House a 30 V brush motor and close its magnetic circuit, together with a steel sleeve that slides over the outside and locks with a 2.6 mm dimple 5.2 mm behind the mounting face. At that face the gearbox offers an 8.2 mm bore, 2.2 mm deep in its ribs, and two M2.5 screws 17 mm apart; a 6 mm bush sits on the axis from 3.3 mm ahead to 2.7 mm behind and takes 18 N from the overhung pinion. Two magnet arcs (130°, 28.1 mm outside) lie 5.6 to 32.6 mm behind, and a spring clip in one gap between them pushes both round toward the other gap. A plastic cap with four 3 mm notches, 90° apart, closes the end at 43.3 mm. Seen from the gearbox and counted anticlockwise from one screw, the magnets' middles lie at 74° and 254°, the clip at 164°, the first notch at 29° and the dimple at 98°. The box is dry but humid, and 200,000 are needed yearly.

A cup that carries flux and holds a bearing asks for deep drawing, and DC01 at 1.2 mm draws well and conducts flux. Zinc plating covers the damp.

The draw includes a collar, 3.4 mm high. Its outside centres the motor in the gearbox and its bore takes the bush, so both share one axis. A 1.2 mm wall is too thin for M2.5, so a small collar is extruded inward at each screw hole; with 2.2 mm there are five turns of thread.

Four lanced stops, 0.9 mm high, set the magnets: two in depth and two sideways. At the rim four tabs, 2.8 mm wide, bend in by 15° over the cap's notches. The slots beside them receive keys of the cap, and one slot is 2 mm wider, so the cap fits one way only. A 2.8 mm hole takes the sleeve's dimple.

CAD program (OpenSCAD, mm):

```openscad
// Can.

$fn = 96;
eps = 0.05;

CAN_D = 30.5;
CAN_L = 43.3;
CAN_T = 1.2;
CAN_BEND = 2.4;
PILOT_D = 8.2;  // drawn collar: the die sizes its outside, which centres the motor, and its bore is reamed for the front bush
PILOT_H = 3.4;
PILOT_BEND = 0.6;
MOUNT_PITCH = 17;
MOUNT_D = 2.5;
MOUNT_DEPTH = 2.2;  // five turns of thread, in the wall and in a collar that is extruded inward after the last draw
CAP_TURN = 74;  // the line of the brushes and of the magnets' middles, from the line through the two screws
CAN_TURN = CAP_TURN - 45;  // the tabs' line
TAB_W = 2.8;
TAB_L = 3.9;
TAB_BEND = 15;
SLOT_W = 2.5;
SLOT_L = 3.2;
ODD_TAB = 270;  // beside this tab one slot and its key are wider, so that the cap fits one way only
ODD_KEY = 2;
RING_TURN = 278;
DIMPLE_Z = -5.2;
DIMPLE_D = 2.6;
MAGNET_ARC = 130;
MAGNET_L = 27;
STOP_ARC = 8;  // the magnets' stops, lanced into the can under the flux ring
STOP_L = 2;
STOP_H = 0.9;
FRONT_BUSH_D = 6;
ROTOR_PLAY = 0.15;
REAR_BUSH_L = 4;
REAR_BUSH_Z = -47;
LAM_T = 0.5;
LAMS = 46;
INSULATOR_L = 4.25;
COMM_L = 7.5;
WASHER_T = 0.5;

CAN_R = CAN_D / 2;
CAN_IN = CAN_D / 2 - CAN_T;
TAB_Z = SLOT_L - CAN_L;
COMM_Z = REAR_BUSH_Z + REAR_BUSH_L + ROTOR_PLAY + WASHER_T;
STACK_Z = COMM_Z + COMM_L + INSULATOR_L;
STACK_L = LAMS * LAM_T;
STACK_MID = STACK_Z + STACK_L / 2;

formed = true;

bore = FRONT_BUSH_D / 2;
collar = PILOT_D / 2;

// Angle, root and tip of each stop: one beside each magnet in the gap that has no clip, and one against each magnet's front end.
middle = CAP_TURN - CAN_TURN;
beside = (MAGNET_ARC + STOP_ARC) / 2;
end = STACK_MID + MAGNET_L / 2;
magnet_stops = [
    [middle - beside, STACK_MID - STOP_L, STACK_MID],
    [middle + 180 + beside, STACK_MID - STOP_L, STACK_MID],
    [middle, end + STOP_L, end],
    [middle + 180, end + STOP_L, end]
];

function arc(x, y, r, from, to, steps = 12) =
    [for (i = [0:steps]) let (a = from + (to - from) * i / steps) [x + r * cos(a), y + r * sin(a)]];

module can_section() {
    bend_r = CAN_IN - CAN_BEND;
    bend_z = -CAN_T - CAN_BEND;
    polygon(concat(
        [[bore, PILOT_H]],
        arc(bore + PILOT_BEND + CAN_T, PILOT_BEND, PILOT_BEND + CAN_T, 180, 270),
        arc(bend_r, bend_z, CAN_BEND, 90, 0),
        [[CAN_IN, -CAN_L], [CAN_R, -CAN_L]],
        arc(bend_r, bend_z, CAN_BEND + CAN_T, 0, 90),
        arc(collar + PILOT_BEND, PILOT_BEND, PILOT_BEND, 270, 180),
        [[collar, PILOT_H]]
    ));
}

// The can's tabs, leaning in by bend from the bottom of their slots.
module tab_section(bend) {
    dr = TAB_L * sin(bend);
    dz = TAB_L * cos(bend);
    polygon([
        [CAN_IN, TAB_Z + eps], [CAN_IN, TAB_Z], [CAN_IN - dr, TAB_Z - dz],
        [CAN_R - dr, TAB_Z - dz], [CAN_R, TAB_Z], [CAN_R, TAB_Z + eps]
    ]);
}

module tabs() {
    intersection() {
        rotate_extrude() tab_section(formed ? TAB_BEND : 0);
        for (angle = [0, 90])
            rotate(angle) cube([2 * CAN_D, TAB_W, 4 * CAN_L], center = true);
    }
}

module slots() {
    for (angle = [0:90:270])
        rotate(angle)
            translate([CAN_R * 3 / 4, -TAB_W / 2 - SLOT_W, TAB_Z - SLOT_L - eps])
                cube([CAN_R / 2, TAB_W + 2 * SLOT_W, SLOT_L + eps]);
    rotate(ODD_TAB)
        translate([CAN_R * 3 / 4, TAB_W / 2 + SLOT_W - ODD_KEY, TAB_Z - SLOT_L - eps])
            cube([CAN_R / 2, 2 * ODD_KEY, SLOT_L + eps]);
}

// Wedges that lean in from radius r, from nothing at the root to STOP_H at the tip.
module stops(r) {
    for (s = magnet_stops) {
        root = s[1];
        tip = s[2];
        rotate(s[0] - STOP_ARC / 2)
            rotate_extrude(angle = STOP_ARC)
                polygon([
                    [r + eps, root - (tip - root) * eps / STOP_H],
                    [r - STOP_H, tip],
                    [r + eps, tip]
                ]);
    }
}

module at_mounts() {
    for (angle = [0, 180])
        rotate(angle - CAN_TURN) translate([MOUNT_PITCH / 2, 0, -MOUNT_DEPTH]) children();
}

difference() {
    union() {
        difference() {
            rotate_extrude() can_section();
            slots();
        }
        tabs();
        if (formed) stops(CAN_IN);
        at_mounts() cylinder(r = (MOUNT_D + CAN_T) / 2, h = MOUNT_DEPTH - CAN_T / 2);
    }
    if (formed) stops(CAN_R);
    // tapped M2.5
    at_mounts() translate([0, 0, -eps]) cylinder(d = MOUNT_D, h = MOUNT_DEPTH + 2 * eps);
    // takes the flux ring's dimple
    rotate(RING_TURN - 180 - CAN_TURN)
        translate([CAN_R, 0, DIMPLE_Z])
            rotate([0, 90, 0])
                cylinder(r = DIMPLE_D / 2 + 0.1, h = 4 * CAN_T, center = true);
}
```
